Needed: the small gear, with its shaft, that moves the steering rack of a greenhouse vehicle. Annual quantity: 30.

Heights are from the rack's axis, in mm. The rack has module 1.25 teeth at 20°, up to 13.6 wide, its pitch line 12.5 from your axis. Two ball bearings hold you: 12 bore from −16 to −10, and 15 bore from 15 to 22. Above, a gearmotor's hollow shaft runs from 25.5 to 60.5. Its bore is 10 with a flat 4.03 from the centre. At 61 a sensor magnet's holder must sit on the centre line, on a stem 4.94 thick and 6 long.

The gear swings ±150° at up to 160°/s with 4.5 N·m. A slip clutch limits shocks to 12 N·m. Keep play small: it shows as wander at the wheels.

A 12.5 mm pitch radius at module 1.25 means 20 teeth, enough to avoid undercut at 20°. Gear and shaft are one piece, since a separate gear would need a key in a very small hub and would add play.

42CrMo4 is turned and hobbed, the teeth are induction hardened, and both bearing seats are ground in one holding so that they run true to each other. The teeth are 14 mm wide and cover the rack's 13.6. The collars beside them, 15 and 18 mm, stay below the 21.9 mm root circle, so the hob runs out freely. They also shoulder the bearings.

The drive end is 9.96 mm with a flat 4.02 mm off centre. Taken as the 9 mm round that fits within it, 12 N·m gives 84 MPa in shear. A 5 mm hole, 7 deep, in the top centres the magnet holder's stem. Backlash is 0.1 mm. The drive flat adds to it: a flat at 4 mm, with 0.03 mm of clearance in the gearmotor's bore, lets the gear turn 0.6° each way, which is 0.25 mm in all at the pitch circle and too much play. At 4.02 mm the gear turns 0.2° each way, or 0.09 mm in all, so teeth and flat together give 0.19 mm. The flat is ground, to +0.005/0 mm, since milling doesn't surely hold so small a clearance.

CAD program (build123d, mm):

```python
"""Pinion. Involute teeth of 20 degrees on their own shaft; origin level with the rack's axis."""

import math
from build123d import *

UP = (0, 0, 1)
DOWN = (0, 0, -1)
SIDES = (1, -1)
ADD, CUT = Mode.ADD, Mode.SUBTRACT
B6902 = (15, 28, 7)
B6901 = (12, 24, 6)
SEAT_GRIP = 0.01
RACK_Z = 164
MODULE = 1.25
PINION_TEETH = 20
BACKLASH = 0.1
PINION_R, TOOTH_PITCH = MODULE * PINION_TEETH / 2, math.pi * MODULE
HOUSING_H = 38
PINION_FACE, PINION_FOOT, PINION_NECK, PINION_SHAFT, PINION_FLAT = 14, -16, 15, 10, 4.02  # width of the teeth; heights of foot and neck from the rack's axis; drive end's nominal diameter; its flat from the centre, ground to clear the bore's by 0.01 at most
PINION_COLLARS = (15, 18)
RACK_PLATE_T = 6
RACK_PLATE_Z = RACK_Z + HOUSING_H / 2
GEARMOTOR_Z = RACK_PLATE_Z + RACK_PLATE_T
GEARMOTOR_H = 36
PINION_TOP = GEARMOTOR_Z + GEARMOTOR_H - RACK_Z
PINION_TIP_D, PINION_SEAT_TOP = MODULE * (PINION_TEETH + 2), PINION_NECK + B6902[2]
LOWER_SEAT, UPPER_SEAT = B6901[0] + SEAT_GRIP, B6902[0] + SEAT_GRIP
PINION = [(0, PINION_FOOT), (B6901[0] - 1, PINION_FOOT), (LOWER_SEAT, PINION_FOOT + 0.5), (LOWER_SEAT, PINION_FOOT + B6901[2]), (PINION_COLLARS[0], PINION_FOOT + B6901[2]),
          (PINION_COLLARS[0], -PINION_FACE / 2 - 1), (PINION_COLLARS[0] + 2, -PINION_FACE / 2), (PINION_TIP_D, -PINION_FACE / 2), (PINION_TIP_D, PINION_FACE / 2),
          (PINION_COLLARS[1] + 2, PINION_FACE / 2), (PINION_COLLARS[1], PINION_FACE / 2 + 1),
          (PINION_COLLARS[1], PINION_NECK), (UPPER_SEAT, PINION_NECK), (UPPER_SEAT, PINION_SEAT_TOP + 0.5), (B6902[0] - 1, PINION_SEAT_TOP + 1),
          (PINION_SHAFT + 1.56, PINION_SEAT_TOP + 1), (PINION_SHAFT - 0.04, PINION_SEAT_TOP + 1.8), (PINION_SHAFT - 0.04, PINION_TOP - 0.5), (PINION_SHAFT - 1.04, PINION_TOP), (0, PINION_TOP)]
PINION_FLAT_Z = (PINION_SEAT_TOP + 2.5, PINION_TOP)
HOLDER_STEM = 6
HOLDER_SEAT = 5


def block(x, y, z, mode=ADD, r=0, along=Axis.Z):
    solid = Solid.make_box(abs(x[1] - x[0]), abs(y[1] - y[0]), abs(z[1] - z[0]), Plane((min(x), min(y), min(z))))
    add(solid.fillet(r, solid.edges().filter_by(along)) if r else solid, mode=mode)


def span(size, middle=0):
    return middle - size / 2, middle + size / 2


def rod(d, at, way, length, mode=ADD):
    add(Solid.make_cylinder(d / 2, length, Plane(at, z_dir=way)), mode=mode)


def turned(profile, at=(0, 0, 0), way=UP, mode=ADD):
    """A profile of (diameter, z), revolved about way."""
    frame = Plane(at, z_dir=way)
    with BuildSketch(Plane(at, x_dir=frame.x_dir, z_dir=-frame.y_dir)) as half:
        Polygon(*[(d / 2, z) for d, z in profile], align=None)
    revolve(half.sketch, Axis(at, way), mode=mode)


involute = lambda a: math.tan(a) - a
base, root = PINION_R * math.cos(math.radians(20)), PINION_R - 1.25 * MODULE
half_gap = lambda r: (TOOTH_PITCH / 2 + BACKLASH) / (2 * PINION_R) + involute(math.acos(base / max(r, base))) - involute(math.radians(20))
polar = lambda r, s: (r * math.cos(half_gap(r)), s * r * math.sin(half_gap(r)))
radii = [base + k * (PINION_TIP_D / 2 + 0.3 - base) / 5 for k in range(6)]
with BuildPart() as pinion:
    turned(PINION)
    with BuildSketch(mode=Mode.PRIVATE) as gap:
        with BuildLine():
            for s in SIDES:
                Spline(*[polar(r, s) for r in radii])
            Polyline(polar(base, 1), polar(root, 1), polar(root, -1), polar(base, -1))
            Line(polar(radii[-1], 1), polar(radii[-1], -1))
        make_face()
    with BuildSketch():
        with PolarLocations(0, PINION_TEETH, start_angle=180 / PINION_TEETH):
            add(gap.sketch)
    extrude(amount=PINION_FACE / 2, both=True, mode=CUT)
    block((PINION_FLAT, PINION_SHAFT), span(PINION_SHAFT), PINION_FLAT_Z, CUT)
    rod(HOLDER_SEAT, (0, 0, PINION_TOP), DOWN, HOLDER_STEM + 1, CUT)

result = pinion.part
```
